- Job: one of a row of hinged guards along the front of a mower's cutter housing. It lets standing grass in and keeps stones from flying out.
- Datum: the axis of a fixed 8 mm rod that runs through the whole row.
- Lugs 5 mm thick carry the rod every 74 mm, with one flap between each two.
- The lugs' edges stop the flap at 60° outward and 90° inward. The outward stop reaches 15 mm down the flap from the rod.
- The housing's side skirts end 59 mm below the rod.
- The flap must fall shut by its own weight.
- It is hit by stones from blade tips at up to 96 m/s.
- Wet grass, sap and grit.
- 3,300 a year.

A guard that grass must push aside has to be light, yet steel, to take stones. I choose 2 mm DC01 sheet, which is soft enough to curl. The flap weighs about 95 g.

Its top edge is curled through 270° round the rod, so it needs no separate hinge. The 8.6 mm eye leaves room for paint and dirt. At the curl the flap is 68 mm wide, with 0.5 mm to the lug on each side.

From 10 mm below the rod it widens to 73 mm. These shoulders lap each lug by 2 mm and meet the stops, while only 1 mm stays open between neighbours. It ends 59 mm below the rod, level with the skirts.

Outline and shoulders are laser-cut, and the curl is formed on the brake. Resistance to thrown stones needs a test.

The part in build123d (millimetres):

```python
"""Flap."""

from build123d import *

UNDER = (Align.CENTER, Align.CENTER, Align.MAX)
SHEET = 2
FLAP_W = 73
FLAP_DROP = 59
FLAP_EYE = 4.3
FLAP_CURL = 270
FLAP_KNUCKLE = 68
FLAP_SHOULDER = 10

outer = FLAP_EYE + SHEET
with BuildPart() as flap:
    with BuildSketch(Plane.YZ):
        with BuildLine():
            Polyline((-outer, 0), (-outer, -FLAP_DROP), (-FLAP_EYE, -FLAP_DROP), (-FLAP_EYE, 0))
            eye = CenterArc((0, 0), FLAP_EYE, 180, -FLAP_CURL)
            back = CenterArc((0, 0), outer, 180, -FLAP_CURL)
            Line(eye @ 1, back @ 1)
        make_face()
    extrude(amount=FLAP_KNUCKLE / 2, both=True)
    with Locations((0, -FLAP_EYE - SHEET / 2, -FLAP_SHOULDER)):
        Box(FLAP_W, SHEET, FLAP_DROP - FLAP_SHOULDER, align=UNDER)

result = flap.part
```
